The fixed blade of a reel mower is yours. Five spiral blades sweep over it and shear the grass at its front edge.

Take that edge as the datum. The reel's axis is 8.8 mm ahead and 72 mm above, and its radius is 72.5 mm. The gap at the edge is 0.05 mm along a 457 mm cut. The knife fixes under a 3 mm steel bar, which offers a flat underside 0.2 mm above the edge, from 20 to 50 mm behind it. Nothing may stand above the bar by more than 3 mm. Knife and bar are replaced as one spare part.

The reel presses on the edge with up to 70 N, and grit and twigs come through now and then. At the lowest cut the ground is about 19 mm below the edge. Plan for 30,000 a year.

The edge must stay sharp against grit and be straight to hundredths, so I stamp the knife from C45, harden it to about 52 HRC, and grind it only after it is riveted to its bar. Riveting then cannot spoil the ground edge.

The blank is 3.2 mm thick and 42.5 mm deep. The extra 0.5 mm is at the front and is ground away, so that the edge comes out clean and straight and the finished knife is 42 mm deep, as drawn. Grinding takes 0.2 mm off the top over the first 12 mm. That leaves 8 mm before the bar begins, so the grinding wheel can run out. The front face is ground back at 60 degrees, which gives a keen edge with metal behind it.

Eight 5 mm rivets, 61 mm apart, hold it. They sit 31 mm behind the edge, 11 mm from both the bar's front and the knife's rear. Their 5.2 mm holes are punched before hardening.

The part in CadQuery (millimetres):

```python
"""Bed knife."""

from math import radians, tan
import cadquery as cq

CUT_W = 457
KNIFE_W = 42
KNIFE_HOLE = 5.2
KNIFE_LAND, KNIFE_STEP, KNIFE_BEVEL = 12, 0.2, 60  # the ground land behind the edge, and the ground front face
KNIFE_RIVETS = [(61 * (k - 3.5), 31) for k in range(8)]  # (z, x)
T = 3

knife = (
    cq.Workplane("XY")
    .polyline([(0, 0), (T / tan(radians(KNIFE_BEVEL)), -T), (KNIFE_W, -T), (KNIFE_W, KNIFE_STEP), (KNIFE_LAND, KNIFE_STEP), (KNIFE_LAND, 0)])
    .close()
    .extrude(CUT_W / 2, both=True)
    .copyWorkplane(cq.Workplane("ZX", origin=(0, KNIFE_STEP, 0)))
    .pushPoints(KNIFE_RIVETS)
    .hole(KNIFE_HOLE)
)

result = knife
```
